This body sits between crankcase and discharge manifold of a sea-water pump. It feeds the suction valves, at 3.5 bar, and holds the seals of three 55 mm plungers at y = 0 and ±85. 300 a year. x runs forward from the crankcase, z up from the plunger axes.

- Crankcase, x = 0: M16 at (y ±130, z ±51) and (±48, 60); 10 mm dowels at (±139, 0).
- Per plunger: seal and backing ring, 72 mm, to x = 17; packings, 72 mm, x = 37 to 87; spacer, 76 mm, to the joint. Packings and spacer see 83 bar.
- Joint, x = 107: M16 at (±42.5 and ±127.5, ±35); 10 mm pins at (±134, 0); suction tubes, 52 mm, 10 mm deep, z = −90.
- Suction pipe, 2 in NPT, either side: x = 57, z = −113, y = ±151.

Two plungers pull it forward with 39 kN. The plungers need cooling behind the packings.

Sea water and 83 bar in one intricate body point to a bronze casting: phosphor bronze, sand cast with cores, machined and chrome-plated. Cored bores keep 3 mm a side for machining.

The 88 mm cylinders leave 8 mm round the packing bores, so the hoop stress is 8.3 × 36 / 8 = 37 MPa. The sharp inner corners below them are higher and need a proof test.

A 50 mm gallery runs right through, so either end can take the pipe. Above it, 8 mm walls divide the neck into one pocket for each plunger. From each pocket a 10 mm passage leads to a ring round its plunger, between x = 22 and 29. The three rings are linked at their crowns, so no air stays there. When one cylinder draws, the pressure in its pocket falls and water flows through the rings from the other two. The cooling needs no pipe or pump.

A 20 mm flange takes the crankcase screws.

The part in CadQuery (millimetres):

```python
"""Inlet manifold."""

import math
import cadquery as cq

PITCH = 85
ROWS = (-PITCH, 0, PITCH)
DRAFT, CORE_STOCK, OVER = 1.5, 3, 10  # castings: taper, stock in cored bores, run-on past machined faces
M16_CLEAR = 17.5
DOWEL_DRILL = 9.8
DOWEL_SEAT = 9.97
DOWEL_SLIP = 10.05
WALL = 12
GLAND_D = 72
STUDS, HEAD_BOLTS = [(-130, 51), (130, 51)], [(-130, -51), (130, -51), (-48, 60), (48, 60)]
CASE_DOWELS = [(-139, 0), (139, 0)]
INLET_L, FLANGE_SIZE, FLANGE_T, FLANGE_R, CYLINDER_D, PAD_X, NECK_W = 107, (298, 150), 20, 20, 88, 83, 216
GALLERY_X, GALLERY_Z, GALLERY_SIZE, GALLERY_HALF, GALLERY_D = 57, -113, 74, 151, 50
INLET_NPT = 60.3
NPT_TAPER = 16
NPT_HEIGHT = 1.45
NPT_L = 20
NPT_HOLE = 26
BLOCK_SIZE, BLOCK_R, BEAD_D, BEAD_Y, SUCTION_Z, SUCTION_BOSS = (288, 100), 14, 24, 138, -90, 76
BLOCK_BOLTS = [(k * PITCH / 2, z) for k in (-3, -1, 1, 3) for z in (-35, 35)]
BLOCK_DOWELS = [(-134, 0), (134, 0)]
BACKING_X = 8
LOW_SEAL_W, LAND_D, COOLING, LINK_Z, PACKING_X, END_PLAY = 9, 57, (22, 29), (25, 33), 37, 0.4
FEMALE_H = 10
PACKING_H = 6
MALE_H = 7
SPRING_GAP = 3
CARRIER_H = 18
MALE_X = PACKING_X + FEMALE_H + 2 * PACKING_H
CARRIER_X = MALE_X + MALE_H + SPRING_GAP
SPACER_D = 76
SPACER_HALF = INLET_L - CARRIER_X - CARRIER_H
TUBE_D = 52
TUBE_HALF = 10
THROAT_D = 40
SPACER_FLOOR = INLET_L - SPACER_HALF - END_PLAY
UP = (True, True, False)


def turned(*corners):
    """A body of revolution about Z through (diameter, z) corners."""
    return (
        cq.Workplane("XZ")
        .polyline([(d / 2, z) for d, z in corners])
        .close()
        .revolve(360, (0, 0, 0), (0, 1, 0))
    )


def ring(d, z0, z1, edge=0):
    """Feature: a cylinder along Z, its outer edges chamfered by edge."""
    wall = [(d - 2 * edge, z0), (d, z0 + edge), (d, z1 - edge), (d - 2 * edge, z1)] if edge else [(d, z0), (d, z1)]
    return turned((0, z0), *wall, (0, z1))


def sunk(d, depth, lead=1, angle=45):
    """Feature: a seal bore with its lead-in, down from z = 0."""
    return turned((0, 0), (0, -depth), (d, -depth), (d, -lead / math.tan(math.radians(angle))), (d + 2 * lead, 0))


def drilled(d, depth, thread=0, thread_l=0):
    """Feature: a drilled hole down from z = 0, tapped if thread is given."""
    mouth = [(d, -thread_l), (thread, -thread_l), (thread, 0)] if thread else [(d, 0)]
    return turned((0, 0), (0, -depth - d / 2 * math.tan(math.radians(20))), (d, -depth), *mouth)


def tapped(d, pitch, length):
    return drilled(d - pitch, length + 2 * pitch, d, length)


def npt_major(pipe, depth):
    """The major diameter of an NPT port at this depth; its face is the hand-tight gauge plane."""
    return pipe - 0.2 - depth / NPT_TAPER


def npt_minor(pipe, depth):  # the tap cuts four fifths of the thread's full height; sealant fills the crests
    return npt_major(pipe, depth) - 2 * NPT_HEIGHT


def pipe_thread(pipe):
    """Feature: a taper pipe thread down from z = 0, with its countersink and tapping hole."""
    major = [(npt_major(pipe, z), -z) for z in (NPT_L, 1)]
    minor = [(npt_minor(pipe, z), -z) for z in (NPT_HOLE, NPT_L)]
    return turned((0, 0), (0, -NPT_HOLE), *minor, *major, (npt_major(pipe, 1) + 2, 0))


def drafted(sketch, x, length):
    """Feature: a (y, z) sketch in the parting plane at x, drawn out along X with draft."""
    start = sketch.reset().faces().val().outerWire()
    end = start.offset2D(-abs(length) * math.tan(math.radians(DRAFT)), "intersection")[0]
    body = cq.Solid.makeLoft([start, end.moved(cq.Location((0, 0, length)))])
    return cq.Workplane(obj=body.moved(cq.Location(cq.Plane.named("YZ", (x, 0, 0)))))


def on_face(tool, x, points, way=1):
    """Copies of a tool at (y, z) points of a face across X, z pointing out of it."""
    return cq.Workplane("XY").newObject(
        [tool.val().moved(cq.Location((x, y, z), (0, 90 * way, 0))) for y, z in points]
    )


def in_rows(z=0):
    return [(y, z) for y in ROWS]


def block_outline():
    """The bolted block that both manifolds share, with a bead for each dowel."""
    return (
        cq.Sketch()
        .rect(*BLOCK_SIZE)
        .vertices()
        .fillet(BLOCK_R)
        .reset()
        .push([(-BEAD_Y, 0), (BEAD_Y, 0)])
        .circle(BEAD_D / 2)
        .clean()
        .reset()
        .vertices()
        .filter(lambda v: 1 < abs(v.Center().y) < BEAD_D)
        .fillet(4)
    )


def port_block(x, y0, y1, z, size, radius):
    """Feature: a square boss along Y with round corners, drafted from the parting at x."""
    middle = cq.Sketch().push([((y0 + y1) / 2, z)]).rect(abs(y1 - y0), size + 1)
    return (
        drafted(middle, x, size / 2)
        .union(drafted(middle, x, -size / 2))
        .faces("<X or >X")
        .edges("|Y")
        .fillet(radius)
    )


def inlet_body():
    """The inlet manifold as moulded, parted through the gallery."""
    flange = cq.Sketch().rect(*FLANGE_SIZE).vertices().fillet(FLANGE_R)
    waist = (
        cq.Sketch()
        .push(in_rows())
        .circle(CYLINDER_D / 2)
        .reset()
        .rect(2 * PITCH, CYLINDER_D / 2)
        .push(in_rows(CYLINDER_D / 2))
        .circle(4)
        .push([(0, SUCTION_Z / 2)])
        .rect(NECK_W, -SUCTION_Z)
        .clean()
        .reset()
        .vertices()
        .filter(lambda v: abs(v.Center().y) > 1 and v.Center().y > SUCTION_Z + 1)
        .fillet(3)
        .reset()
    )
    # wall of the link between the cooling rings
    bridge = cq.Sketch().push([(0, LINK_Z[0])]).rect(2 * PITCH, 2 * (LINK_Z[1] - LINK_Z[0] + 7))
    bosses = cq.Sketch().push([(0, SUCTION_Z)]).slot(2 * PITCH, SUCTION_BOSS + 2)
    neck = cq.Sketch().push([(0, SUCTION_Z / 2 - 10)]).rect(NECK_W - 2, -SUCTION_Z - 20)
    return (
        drafted(flange, FLANGE_T, -FLANGE_T - OVER)
        .faces(">X")
        .edges()
        .fillet(2)
        .union(cq.Workplane("YZ", origin=(FLANGE_T, 0, 0)).placeSketch(waist).extrude(PAD_X - FLANGE_T))
        .union(drafted(bridge, FLANGE_T, PACKING_X - FLANGE_T))
        .union(drafted(block_outline(), PAD_X, INLET_L - PAD_X + OVER))
        .union(port_block(GALLERY_X, -GALLERY_HALF - OVER, GALLERY_HALF + OVER, GALLERY_Z, GALLERY_SIZE, 14))
        .union(drafted(bosses, GALLERY_X, INLET_L - GALLERY_X + OVER))
        .union(drafted(neck, GALLERY_X, INLET_L - GALLERY_X + OVER))
    )


def inlet_room():
    """The core: gallery, feeds, cylinders, and the passages that cool the plungers.
    The cylinder that draws lowers the pressure in its pocket: water rises from the other two pockets, crosses the link and sinks round its plunger."""
    gallery = (
        cq.Workplane("XZ", origin=(GALLERY_X, 0, GALLERY_Z))
        .circle(GALLERY_D / 2)
        .extrude(GALLERY_HALF + 4 * OVER, both=True)
    )
    # a pocket in the neck for each cylinder
    height = -GALLERY_Z - BLOCK_SIZE[1] / 2 - 3
    floor = (GALLERY_X + 2, 0, GALLERY_Z)
    webs = (
        cq.Workplane("XY", origin=floor)
        .rarray(1, PITCH, 1, 2)
        .box(2 * GALLERY_D, WALL - 4, height, centered=UP)
    )
    chamber = (
        cq.Workplane("XY", origin=floor)
        .box(GALLERY_D + 2, NECK_W - 2 * WALL + 4, height, centered=UP)
        .cut(webs)
        .edges()
        .fillet(8)
    )
    # links the rings at their crowns, so that no air stays there
    link = cq.Workplane("XY", origin=(sum(COOLING) / 2, 0, LINK_Z[0])).box(
        COOLING[1] - COOLING[0], 2 * PITCH, LINK_Z[1] - LINK_Z[0], centered=UP
    )
    start, end = cq.Vector(sum(COOLING) / 2, 0, -LAND_D / 2), cq.Vector(GALLERY_X - 12, 0, GALLERY_Z + 10)
    drains = (
        cq.Workplane(cq.Plane(start, (0, 1, 0), end - start))
        .pushPoints(in_rows())
        .circle(5)
        .extrude((end - start).Length)
    )
    return (
        gallery.union(chamber)
        .union(on_face(ring(THROAT_D, GALLERY_X - 8, INLET_L + 4 * OVER, edge=4), 0, in_rows(SUCTION_Z)))
        .union(on_face(ring(LAND_D - 2 * CORE_STOCK, -4 * OVER, INLET_L), 0, in_rows()))
        .union(on_face(ring(GLAND_D - 2 * CORE_STOCK, PACKING_X + CORE_STOCK, INLET_L + 4 * OVER), 0, in_rows()))
        .union(on_face(ring(GLAND_D - 2, *COOLING, edge=2), 0, in_rows()))
        .union(link)
        .union(drains)
    )


# the machined outer faces; what lies beyond them goes
machined = cq.Workplane("XY", origin=(0, 0, 2 * GALLERY_Z)).box(
    INLET_L, 2 * GALLERY_HALF, FLANGE_SIZE[1] - 2 * GALLERY_Z, centered=(False, True, False)
)

manifold = (
    inlet_body()
    .intersect(machined)
    .cut(inlet_room())
    .cut(on_face(sunk(GLAND_D, BACKING_X + LOW_SEAL_W), 0, in_rows(), -1))
    .cut(on_face(ring(LAND_D, -INLET_L, 0), 0, in_rows(), -1))
    .cut(on_face(sunk(SPACER_D, INLET_L - SPACER_FLOOR), INLET_L, in_rows()))
    .cut(on_face(sunk(GLAND_D, SPACER_FLOOR - PACKING_X), SPACER_FLOOR, in_rows()))
    .cut(on_face(sunk(TUBE_D, TUBE_HALF + END_PLAY), INLET_L, in_rows(SUCTION_Z)))
    .cut(on_face(tapped(16, 2, 29), INLET_L, BLOCK_BOLTS))
    .cut(on_face(drilled(DOWEL_DRILL, 20, DOWEL_SEAT, 18), INLET_L, BLOCK_DOWELS))
    .cut(on_face(ring(M16_CLEAR, 0, FLANGE_T), 0, STUDS + HEAD_BOLTS))
    .cut(on_face(ring(DOWEL_SLIP, 0, FLANGE_T), 0, CASE_DOWELS))
)
for side in (-1, 1):
    port = cq.Location((GALLERY_X, side * GALLERY_HALF, GALLERY_Z), (-90 * side, 0, 0))
    manifold = manifold.cut(cq.Workplane(obj=pipe_thread(INLET_NPT).val().moved(port)))

result = manifold
```
